At each end of its stroke, a pneumatic piston must land softly on a flat metal cover. Design the ring that takes the blow: up to 0.6 J per landing, ten landings a minute, after which it may hold 1,571 N.

It sits in a round recess in the piston's face. From the recess floor, the recess is 38 mm in diameter for 1 mm, then narrows to 36 mm up to the piston's face at 2 mm. The cover should meet the ring 3 mm above the floor. The cover's flat is open inside 26.6 mm on one side of the piston; on the other, a 23 mm neck passes through the ring.

When the piston starts back, air arrives from outside the ring and must reach the middle of the piston at once. The ring meets grease and compressed air. It has to go in by hand and stay there. Make 3,000 a year.

The ring has to fold into its recess and then survive millions of blows, so I mould it in polyurethane (TPU) of 95 Shore A. No screw or glue is needed: a 37.6 mm flange, 0.8 mm thick, snaps past the 36 mm opening into the undercut.

It is 3 mm thick and so stands 1 mm proud, which is all the squeeze there is before metal meets metal. Spread over that 1 mm, 0.6 J means 600 N on average, besides any air force. Whether the ring lasts is to be tested.

The bore is 26 mm at the front and clears the neck. It widens to 26.6 mm at the back, so the core draws out, while the outside tapers from 35.8 to 35.4 mm. Three radial slots, 4 mm wide and 0.8 mm deep, cross the front face and let air through to the middle.

The model, in build123d:

```python
"""Bumper. The origin is in the face that lies on the piston."""

from build123d import *

EDGE = 0.3
BUMPER_D = 36
BUMPER_BORE = 26
BUMPER_T = 3
BUMPER_FLANGE_D, BUMPER_FLANGE_T, BUMPER_PLAY = 37.6, 0.8, 0.2
AIR_SLOTS, AIR_SLOT_W, AIR_SLOT_DEPTH = 3, 4, 0.8


def half_section(*corners):
    """Half the section of a round piece, from corners (diameter, z)."""
    with BuildSketch(Plane.XZ) as section:
        with BuildLine():
            Polyline([(d / 2, z) for d, z in corners], close=True)
        make_face()
    return section.sketch


with BuildPart() as bumper:
    revolve(half_section((BUMPER_BORE + 2 * EDGE, 0), (BUMPER_FLANGE_D, 0), (BUMPER_FLANGE_D, BUMPER_FLANGE_T),
                         (BUMPER_D - BUMPER_PLAY, BUMPER_FLANGE_T), (BUMPER_D - 2 * EDGE, BUMPER_T), (BUMPER_BORE, BUMPER_T)), Axis.Z)
    # Slots let the air reach the middle of the piston at the end of the stroke
    with BuildSketch(Plane.XY.offset(BUMPER_T)):
        with PolarLocations(BUMPER_D / 2, AIR_SLOTS):
            Rectangle(BUMPER_D / 2, AIR_SLOT_W)
    extrude(amount=-AIR_SLOT_DEPTH, mode=Mode.SUBTRACT)

result = bumper.part
```
